We need the piston that pushes a packed parachute out of an entry capsule's 230 mm bore. It waits on a shoulder whose opening is 224 mm, and its front face must stand 47 mm ahead of that shoulder, against a felt pad and the pack, both 226 mm across. Hot gas at 3.5 bar comes from behind. The gas generator sits on the axis, up to 37 mm across, and reaches 30 mm past the shoulder toward the piston. The piston must keep the gas off the pack, run 310 mm without jamming until it is clear of the bore, and then fall away freely, so keep it light. It works once. Twelve are built each year.

The generator reaches into the piston's space, so the piston is a cup, open toward the gas: 47 high with a 3 mm floor, which clears the generator by 14. I turn it from 6061-T6, with outside, groove and hollow in one chucking so that they run true.

Alone, that floor would fail: clamped at its rim, 0.75 × 0.35 × 108²/3² = 340 MPa. But it lies flat against pad and pack, which take the push all over, so it can stay thin.

The outside has 0.2 of play on the radius. Over 47 mm of length the cup can tilt by only half a degree. A silicone O-ring of 3 mm cord sits near the front in a groove 4 wide, squeezed by 20%. Under the groove the wall is 4.6 thick; the skirt thins to 2.3, still wide enough to rest on the shoulder. It weighs about 0.6 kg.

CAD program (FreeCAD, mm):

```python
"""Sabot."""

import FreeCAD as App
import Part
from FreeCAD import Vector

STOCK = 12
RIM_Z = 957
PAYLOAD_Z = RIM_Z - STOCK
CANISTER_R = 115
PLENUM_COLLAR_H = 18
PLENUM = 62
SABOT_PLAY = 0.2
SABOT_FLOOR = 3
SABOT_HEAD = 12
SABOT_BORE = (216, 225)
SABOT_GROOVE = (4, 2.4)
SABOT_Z = PAYLOAD_Z - PLENUM - SABOT_FLOOR
SIDES = (-1, 1)


def section(*points):
    """Half a round piece's section, as radius and height."""
    corners = [Vector(x, 0, z) for x, z in points]
    return Part.Face(Part.makePolygon(corners + corners[:1]))


def make_sabot():
    """The piston behind the parachute. It keeps the gas from the pack, is not fast to it, and falls away behind it.
    Its front face lies on z = 0, and z runs back toward the gas: the skirt's end, which rests on the shoulder, is at z = 47."""
    r, root, height = CANISTER_R - SABOT_PLAY, CANISTER_R - SABOT_GROOVE[1], PAYLOAD_Z - PLENUM_COLLAR_H - SABOT_Z
    (low, high), (head, skirt) = ((SABOT_HEAD + side * SABOT_GROOVE[0]) / 2 for side in SIDES), (d / 2 for d in SABOT_BORE)
    profile = section((0, 0), (r - 0.5, 0), (r, 0.5), (r, low), (root, low), (root, high), (r, high), (r, height - 0.5), (r - 0.5, height),
                      (skirt, height), (skirt, SABOT_HEAD), (head, SABOT_HEAD), (head, SABOT_FLOOR), (0, SABOT_FLOOR))
    return profile.revolve(Vector(0, 0, 0), Vector(0, 0, 1), 360)


result = make_sabot()
Part.show(result)
```
